Inside a four-cell AA battery box, neighbouring cells have to be joined in series. Each joint needs one contact that touches the plus pip of one cell and carries a soldered coil spring, 4.5 mm in diameter, for the minus end of the next. The cells' axes are 14.9 mm apart and 3 mm above the seam of the box.

The ABS case has a pair of slotted ribs for it, open toward the seam. The slots are 0.36 mm wide, their bottoms 22.7 mm apart, and they run from 6 to 10.4 mm above the seam. The ribs lap 0.8 mm over each edge. A wall stands 0.1 to 0.3 mm behind. The lid's ledge comes up to 2.1 mm below the seam.

The contact is pushed in by hand after soldering and must not slide out when the lid is off. Current is up to 1.8 A, and each spring pushes with 7 N. Make it for 30,000 a year.

A flat plate is enough to join the two cells, provided it can hold itself in the case. I blank it from 0.3 mm spring steel strip and nickel plate it, for contact and for soldering the spring.

It is 22.6 mm wide and 12.4 mm high, so it reaches from the slots' closed ends down to just above the lid's ledge. The spring's coil stays 0.8 mm clear of the ribs. The corners are rounded to 1 mm to start it in the slots.

Retention comes from a barb lanced out of the middle, between the two cells: 2 mm wide and 3.5 mm long, leaning 6 degrees toward the wall. Its free end points back toward the opening. The plate slides in easily, and the barb digs into the ABS when the plate is pulled. This is why the material is spring steel and not a soft strip.

At 4 degrees the barb would hardly hold. Its tip would stand out 0.24 mm where the wall is 0.2 mm behind, and the plate's play in the slots can take up that bite of 0.04 mm. At 6 degrees its tip stands out 0.36 mm before the plate goes in and then springs against the wall.

Beside the barb's opening 8.4 mm of height remains, 2.5 mm² of steel, ample for 1.8 A.

CAD program (CadQuery, mm):

```python
"""Link contact.

The origin is in the middle of the face toward the cells, 4.2 mm above the box's seam. x runs up, away from the seam, and z toward the wall behind.
"""

import math

import cadquery as cq

PLATE_T = 0.3
PLATE_LOW = -2
PLATE_HIGH = 10.4
LINK_W = 22.6
PLATE_Z = (PLATE_LOW + PLATE_HIGH) / 2
TANG_W, TANG_ROOT, TANG_L, TANG_GAP, TANG_BEND = 2, 9.4, 3.5, 0.5, 1.2  # the barb; its root is measured from the seam
TANG_ANGLE = 6  # as it is made, before the wall presses it back
width = LINK_W

root, bend = TANG_ROOT - PLATE_Z, TANG_BEND + PLATE_T / 2
angle = math.radians(TANG_ANGLE)
straight = TANG_L - bend * angle
dx, dz = -straight * math.cos(angle), straight * math.sin(angle)


def knee(radius, a):
    """The point on the tang's bend at this radius, turned by a from the root."""
    return root - radius * math.sin(a), PLATE_T + TANG_BEND - radius * math.cos(a)


plate = (
    cq.Workplane("XY")
    .box(PLATE_HIGH - PLATE_LOW, width, PLATE_T, centered=(True, True, False))
    .edges("|Z")
    .fillet(1)
)
window = (
    cq.Workplane("XY")
    .center(root - (TANG_L + TANG_GAP) / 2, 0)
    .rect(TANG_L + TANG_GAP, TANG_W + 2 * TANG_GAP)
    .extrude(PLATE_T)
)
tang = (
    cq.Workplane("XZ")
    .moveTo(root, 0)
    .threePointArc(knee(TANG_BEND + PLATE_T, angle / 2), knee(TANG_BEND + PLATE_T, angle))
    .line(dx, dz)
    .line(PLATE_T * math.sin(angle), PLATE_T * math.cos(angle))
    .line(-dx, -dz)
    .threePointArc(knee(TANG_BEND, angle / 2), (root, PLATE_T))
    .close()
    .extrude(TANG_W / 2, both=True)
)

result = plate.cut(window).union(tang)
```
